A servo motor drives a robot's joint through a short endless toothed belt. This part holds the motor and lets the belt be tightened.

From the motor's axis:
- Motor: 62 mm body; spigot 25 mm across and 2.5 mm high; four M4 threads on a 54 mm circle, at 45° to the sides.
- Pulley on the far side, 42 mm across. Once assembled, nobody can see or reach that side.
- The machine's four M5 threads: 82 x 56 mm apart.
- The belt pulls with up to 150 N, within about 10° of the 56 mm direction.
- Tightening range: 2 mm, done from the motor's side with a hexagon key.
- Room: 110 x 95 mm, the 95 along the 56 mm direction. It isn't centred: on one of the joints a fixed part of the machine lies 40.8 mm from the axis, on the side to which the motor moves to tighten the belt.
- 40 a year.

The motor's own screws end up hidden behind the belt, so they can't be the ones that are loosened. Motor and plate therefore move together, and the plate slides under its four outer screws.

Those holes are slots for M5 with 2 mm of travel along the 56 mm direction, which is nearly the belt's. They lie about 50 mm from the axis. The motor's body ends at 31, so a straight key passes beside it.

The centre hole is 25.3 mm, close round the spigot. Four 4.5 mm holes take the motor's screws, whose heads stay 2.5 mm outside the pulley's flange.

All of this is flat work: 4.76 mm 6061, laser-cut to 96 x 78 mm and drilled. The plate is thicker than the spigot is high, so the spigot doesn't stand out on the pulley's side.

The 78 mm comes from the joint with the fixed part 40.8 mm away. The edge of an 80 mm plate would be 40 mm from the axis, so it would strike after 0.8 of the 1 mm that the slots allow outward from their middle, and 1.8 mm of the 2 mm range would be left. At 78 mm, centred on the axis, the gap is 1.8 mm: the plate moves its full 1 mm outward with 0.8 mm to spare, and has 7 mm of metal beyond the slots.

The part in build123d (millimetres):

```python
"""Motor plate."""

import math
from functools import cache
from build123d import *

UP = (0, 0, 1)
BOTH = (-1, 1)
STANDING = (Align.CENTER, Align.CENTER, Align.MIN)
CLEAR = {3: 3.4, 4: 4.5, 5: 5.5, 6: 6.6, 8: 9, 10: 11}  # clearance holes for metric screws
PLATE = 4.76
SERVO_SPIGOT = 25
SERVO_PCD = 54
MOTOR_PLATE, MOTOR_PLATE_HOLES, TENSION = (96, 78), (82, 56), 2


def rods(points, way, d, length, mode=Mode.ADD):
    with Locations(*[Plane(p, z_dir=way) for p in points]):
        Cylinder(d / 2, length, align=STANDING, mode=mode)


def holes(points, way, d, depth):
    rods(points, way, d, depth, Mode.SUBTRACT)


def circle_of(pcd, n, start=0, at=(0, 0)):
    return [(at[0] + pcd / 2 * math.cos(math.radians(start + 360 * k / n)), at[1] + pcd / 2 * math.sin(math.radians(start + 360 * k / n))) for k in range(n)]


def corners_of(pitch, at=(0, 0)):
    return [(at[0] + a * pitch[0] / 2, at[1] + b * pitch[1] / 2) for a in BOTH for b in BOTH]


def at_z(z, points):
    return [(x, y, z) for x, y in points]


@cache
def make_motor_plate():
    """It slides under its four outer screws, which are reached from the motor's side, to tighten the belt."""
    with BuildPart() as plate:
        with BuildSketch():
            RectangleRounded(*MOTOR_PLATE, 6)
            with Locations(*corners_of(MOTOR_PLATE_HOLES)):
                SlotCenterToCenter(TENSION, CLEAR[5], rotation=90, mode=Mode.SUBTRACT)
        extrude(amount=PLATE)
        holes([(0, 0, 0)], UP, SERVO_SPIGOT + 0.3, PLATE)
        holes(at_z(0, circle_of(SERVO_PCD, 4, 45)), UP, CLEAR[4], PLATE)
    return plate.part


result = make_motor_plate()
```
